- Back wall of a shower head's spray chambers. It spreads water from three ports and holds the head in its shell.
- Datum: centre of the head's rim, z forward. Outline 130 wide, corners of radius 41 about ±23/±23.
- Faceplate (ABS): 1.6 mm skirt, outer edge 5 inside the outline, and 2.4 mm posts at mirrored 0/6.6, 22/6.6, 44/6.6, 11/21, 33/21, 5.5/39, 27.5/39; all end at z −8.5.
- Nozzle mat: 1 mm beads, backs at z −7.1, to be squeezed 0.4. They run 11 inside the outline, 4.2 either side of y 0 (sheet spray), at radius 2.8 round jets at mirrored 0/27, 22/27, 44/27, and 1.95 round the posts.
- Channel cover (ABS, 1.4 mm): closes the ducts from behind, welded to their walls at z −12.7; the energy directors are on the cover.
- Ports through the cover at y −47: sheet x −8, rain 0, jets 8.
- Valve block: 4 mm ears, fronts at z −19.6, screws 2.2 × 9.5 at x ±16.5, y −47.
- Shell: rests at z −10.1; groove lips in the top wall at x ±18, 5.8 inside the outline, z −17.3.
- 60 °C water; 100,000 yearly.

Three sprays must cross behind one mat without mixing. Walls 1.4 mm thick on the front follow the mat's beads and end at z −6.7, which gives the 0.4 mm squeeze.

On the back, ducts 6 mm wide and 2.6 mm deep carry the water. They are moulded open, and the channel cover is welded over them. Two cross ducts join the jets, so the sheet's duct runs round the end of the lower one. Rain enters the lower chamber directly, and a bridge 24 × 30 mm takes it past the sheet's trough to the upper one.

It is moulded in ABS to weld to the faceplate, with energy directors 0.3 mm high on the rim and under each post. A small tongue locates the skirt.

Two sprung hooks, 14 mm wide and 1.2 mm thick, catch the shell by 0.55 mm. Their strain is about 1.5 × 1.2 × 0.55 / 7.2² = 1.9%, for one snap. Their 30° faces draw the plate onto its rests. Two ribbed bosses take the neck screws.

CAD program (FreeCAD, mm):

```python
"""Channel plate."""

import math

import FreeCAD as App
import Part
from FreeCAD import Vector

CORNER_AT, CORNER_R, SIDE_ANGLE = 23, 41, 4.7  # a rounded square of 130 with slightly bowed sides
SIDE_R = CORNER_R + CORNER_AT / math.sin(math.radians(SIDE_ANGLE))
SIDE_CENTRE = CORNER_AT - CORNER_AT / math.tan(math.radians(SIDE_ANGLE))
CATCH_ANGLE = 3.2
CATCH_INSET, CATCH_Z, CATCH_W, CATCH_T, CATCH_BARB, CATCH_END = 5.8, -17.3, 14, 1.2, 0.55, -19.5  # the hooks catch at this inset and level of the head
CATCH_RAKE = math.tan(math.radians(30))  # their sloping faces draw the head onto its seats
FACE_T = 1.8
DISH = -3.3
MAT_TOP = DISH - FACE_T
MAT_T = 1.2
BEAD_H = 0.8
MAT_SQUEEZE = 0.4
BEAD_INSET, TROUGH_W, CUP_R = 11, 8.4, 2.8  # middle lines of the sealing beads
SKIRT_INSET, SKIRT_T = 5, 1.6
PLATE_TOP = -8.5
PLATE_BACK = -10.1
DUCT_BACK = -12.7
EAR = -19.6
RIB = 1.4
RIDGE_W, RIDGE_H = 0.56, 0.3  # energy directors, drawn as moulded; they melt into the other piece's land
COLUMN, ROW, FIRST_ROW = 11, 6, 9
TIP_ROWS = [(4.5, 4.5, 4, 3.4), (4.5, 4.5, 4, 3.4, 2.8), (4.5, 4, 3.4, 2.8), (5.4, 4, 5.4, 3.4, 5.4), (4, 3.4, 3.4, 2.8), (4, 3.4, 3.4, 2.8), (3.4, 2.8)]
RING_TIPS = [(50.7, 9), (50.4, 21), (48, 33), (44, 39), (38, 44.6), (30.7, 48.5), (26.3, 43.8), (22, 50.1), (11, 51.1), (0, 51.4)]
SMALL_TIP, JET_TIP = 2.8, 5.4
JET_Y, JET_X = FIRST_ROW + 3 * ROW, 4 * COLUMN
BAR_L = 103


def quartered(points):
    return sorted({(a * x, b * y, *rest) for x, y, *rest in points for a in (1, -1) for b in (1, -1)})


TIPS = quartered([((i + (k + 1) % 2 / 2) * COLUMN, FIRST_ROW + k * ROW, d) for k, row in enumerate(TIP_ROWS) for i, d in enumerate(row)] + [(x, y, SMALL_TIP) for x, y in RING_TIPS])
JETS = [(x, y) for x, y, d in TIPS if d == JET_TIP]
POST_D, TROUGH_POST_Y = 2.4, 6.6
POSTS = quartered([(i * COLUMN, TROUGH_POST_Y) for i in (0, 2, 4)] + [(i * COLUMN, FIRST_ROW + k * ROW) for i, k in ((1, 2), (3, 2), (0.5, 5), (2.5, 5))])
PORT_Y = -47
PORT_PITCH = 8
PAD_H = 11
NECK_SCREW_X = 16.5
PORTS = [(k * PORT_PITCH, PORT_Y) for k in (-1, 0, 1)]
NECK_SCREWS = [(k * NECK_SCREW_X, PORT_Y) for k in (-1, 1)]
DUCT_W, BOSS_D, EAR_T = 6, 5, 4
BLADE_DUCT = [PORTS[0], (-PORT_PITCH, -34.5), (-47, -34.5), (-51.5, -30), (-51.5, -6), (-45.5, 0), (0.5, 0)]
JET_DUCTS = [[PORTS[2], (PORT_PITCH, JET_Y)], [(-JET_X, -JET_Y), (JET_X, -JET_Y)], [(-JET_X, JET_Y), (JET_X, JET_Y)]]
BRIDGE_X, BRIDGE_W, BRIDGE_H = 24.5, 24, 30
PILOT_D = 1.8
LONG_SCREW = 9.5
UP = Vector(0, 0, 1)


def outline(inset, z, height):
    """The head from the front, as a solid standing on the level z."""
    c, r = CORNER_AT, CORNER_R - inset
    near = c + r * math.sin(math.radians(SIDE_ANGLE))
    far = c + r * math.cos(math.radians(SIDE_ANGLE))
    diag = c + r * math.sqrt(0.5)
    side = SIDE_CENTRE + SIDE_R - inset
    points = [
        Vector(x, y, z)
        for x, y in (
            (far, near), (diag, diag), (near, far), (0, side),
            (-near, far), (-diag, diag), (-far, near), (-side, 0),
            (-far, -near), (-diag, -diag), (-near, -far), (0, -side),
            (near, -far), (diag, -diag), (far, -near), (side, 0),
            (far, near),
        )
    ]
    arcs = [Part.Arc(*points[i:i + 3]).toShape() for i in range(0, 16, 2)]
    return Part.Face(Part.Wire(arcs)).extrude(UP * height)


def catch_face(reach):
    """A point, so far outside the groove's lip, of the face on which a hook of the head bears."""
    return (reach - CATCH_INSET, CATCH_Z - reach * CATCH_RAKE)


def cones(places, z, bottom_r, top_r, height):
    """Upright cones standing on the level z."""
    return [Part.makeCone(bottom_r, top_r, height, Vector(x, y, z)) for x, y in places]


def discs(places, z, r, height):
    """Upright cylinders standing on the level z."""
    return [Part.makeCylinder(r, height, Vector(x, y, z)) for x, y in places]


def block(x, y, length, width, z, height, corner_r=0):
    """A box centred on x, y and standing on the level z, its upright edges rounded by corner_r."""
    box = Part.makeBox(length, width, height, Vector(x - length / 2, y - width / 2, z))
    if corner_r:
        upright = [e for e in box.Edges if abs(e.tangentAt(e.FirstParameter).z) > 0.9]
        box = box.makeFillet(corner_r, upright)
    return box


def stroke(path, width, z, height):
    """A band with round ends along a path."""
    band = None
    for (x0, y0), (x1, y1) in zip(path, path[1:]):
        start, end = Vector(x0, y0, z), Vector(x1, y1, z)
        length = math.hypot(x1 - x0, y1 - y0)
        along = Vector((x1 - x0) / length, (y1 - y0) / length, 0) * (width / 2)
        across = Vector(-along.y, along.x, 0)
        wire = Part.Wire([
            Part.Arc(start + across, start - along, start - across).toShape(),
            Part.LineSegment(start - across, end - across).toShape(),
            Part.Arc(end - across, end + along, end + across).toShape(),
            Part.LineSegment(end + across, start + across).toShape(),
        ])
        slot = Part.Face(wire).extrude(UP * height)
        band = band.fuse(slot).removeSplitter() if band else slot
    return band


def weld_ridge(inset, z):
    """An energy director along the outline, standing on the level z, in one piece per arc."""
    pieces = []
    for x, y, r, start, end in (
        (SIDE_CENTRE, 0, SIDE_R - inset, -SIDE_ANGLE, SIDE_ANGLE),
        (CORNER_AT, CORNER_AT, CORNER_R - inset, SIDE_ANGLE, 90 - SIDE_ANGLE),
    ):
        centre = Vector(x, y, z)
        corners = [
            centre + Vector(r - RIDGE_W / 2, 0, 0),
            centre + Vector(r + RIDGE_W / 2, 0, 0),
            centre + Vector(r + 0.05, 0, RIDGE_H),
            centre + Vector(r - 0.05, 0, RIDGE_H),
        ]
        profile = Part.Face(Part.makePolygon(corners + corners[:1]))
        piece = profile.rotated(centre, UP, start).revolve(centre, UP, end - start)
        pieces += [piece.rotated(Vector(0, 0, 0), UP, quarter) for quarter in (0, 90, 180, 270)]
    return pieces


def partitions(width, height):
    """The bands along which the mat is sealed: rim, trough, jet cups and post sockets."""
    half = width / 2
    bands = outline(BEAD_INSET - half, PLATE_TOP, height).cut(outline(BEAD_INSET + half, PLATE_TOP, height))
    bands = bands.fuse(
        block(0, 0, 2 * (SIDE_CENTRE + SIDE_R - BEAD_INSET), TROUGH_W + width, PLATE_TOP, height)
    )
    bands = bands.cut(block(0, 0, BAR_L + RIB - width, TROUGH_W - width, PLATE_TOP, height, 2))
    for places, r in ((JETS, CUP_R), (POSTS, (POST_D + RIB) / 2 + 0.05)):
        bands = bands.multiFuse(discs(places, PLATE_TOP, r + half, height))
        bands = bands.cut(discs(places, PLATE_TOP, r - half, height))
    return bands.removeSplitter()


def feed_ducts(grow):
    """Blade duct, jet ducts, and the bridge that carries the rain past the blade's trough."""
    depth = PLATE_BACK - DUCT_BACK
    ducts = Part.makeCylinder(DUCT_W / 2 + grow, depth, Vector(*PORTS[1], DUCT_BACK))
    for path in [BLADE_DUCT, *JET_DUCTS]:
        ducts = ducts.fuse(stroke(path, DUCT_W + 2 * grow, DUCT_BACK, depth)).removeSplitter()
    bridge = block(BRIDGE_X, 0, BRIDGE_W + 2 * grow, BRIDGE_H + 2 * grow, DUCT_BACK, depth, 2 + grow)
    return ducts.fuse(bridge).removeSplitter()


wall_top = MAT_TOP - MAT_T - BEAD_H + MAT_SQUEEZE
plate = outline(SKIRT_INSET, PLATE_BACK, PLATE_TOP - PLATE_BACK)

# tongue that locates the faceplate's skirt
tongue = outline(SKIRT_INSET + SKIRT_T + 0.1, PLATE_TOP, 0.8).cut(outline(SKIRT_INSET + SKIRT_T + 1.2, PLATE_TOP, 0.8))
plate = plate.fuse(tongue)

# walls that press on the mat's beads
plate = plate.fuse(partitions(RIB, wall_top - PLATE_TOP))

# ribs that tie the screw bosses to the ducts
tie = block(*PORTS[1], 2 * NECK_SCREW_X, 2 * RIB, DUCT_BACK, PLATE_BACK - DUCT_BACK)
cross_ribs = [block(x, y, RIB, PAD_H + 1, DUCT_BACK, PLATE_BACK - DUCT_BACK) for x, y in NECK_SCREWS]
plate = plate.fuse(feed_ducts(RIB).fuse(tie).multiFuse(cross_ribs).cut(feed_ducts(0)).removeSplitter())
plate = plate.removeSplitter()

plate = plate.multiFuse(cones(NECK_SCREWS, EAR, BOSS_D / 2 - 0.1, BOSS_D / 2 + 0.05, PLATE_BACK - EAR))
plate = plate.cut(cones(NECK_SCREWS, EAR, PILOT_D / 2 + 0.04, PILOT_D / 2 - 0.04, LONG_SCREW - EAR_T + 0.8))
plate = plate.cut(cones(NECK_SCREWS, PLATE_TOP - 3.6, 1, 1.1, 3.6))  # cores out the bosses' roots

# ports from the ducts to the chambers
plate_t = PLATE_TOP - PLATE_BACK
ports = discs(JETS, PLATE_BACK, 1.5, plate_t)
ports += discs([PORTS[1]], PLATE_BACK, DUCT_W / 2 - 0.1, plate_t)
ports.append(stroke([(-6.5, 0), (-1.5, 0)], 5, PLATE_BACK, plate_t))
reach = (BRIDGE_W - 1 - 4.6) / 2
for k in (-1, 1):
    y = k * (BRIDGE_H / 2 - 2.7)
    ports.append(stroke([(BRIDGE_X - reach, y), (BRIDGE_X + reach, y)], 4.6, PLATE_BACK, plate_t))
plate = plate.cut(ports)

# hooks for the shell's grooves
root, tip = catch_face(-0.2), catch_face(CATCH_BARB)
back = root[0] - CATCH_T
profile = [
    Vector(-CATCH_W / 2, SIDE_CENTRE + SIDE_R + y, z)
    for y, z in (
        (back - 0.2, PLATE_BACK),
        (back, CATCH_END),
        (root[0] - 0.3, CATCH_END),
        (tip[0], tip[1] - 0.2),
        tip,
        root,
        (root[0], PLATE_BACK),
    )
]
hook = Part.Face(Part.makePolygon(profile + profile[:1])).extrude(Vector(CATCH_W, 0, 0))
for angle in (-CATCH_ANGLE, CATCH_ANGLE):
    plate = plate.fuse(hook.rotated(Vector(0, SIDE_CENTRE, 0), UP, angle))

plate = plate.multiFuse(weld_ridge(SKIRT_INSET + SKIRT_T / 2, PLATE_TOP))
plate = plate.multiFuse(cones(POSTS, PLATE_TOP, RIDGE_W, 0.1, RIDGE_H))  # an energy director under each post

result = plate.removeSplitter()
Part.show(result)
```
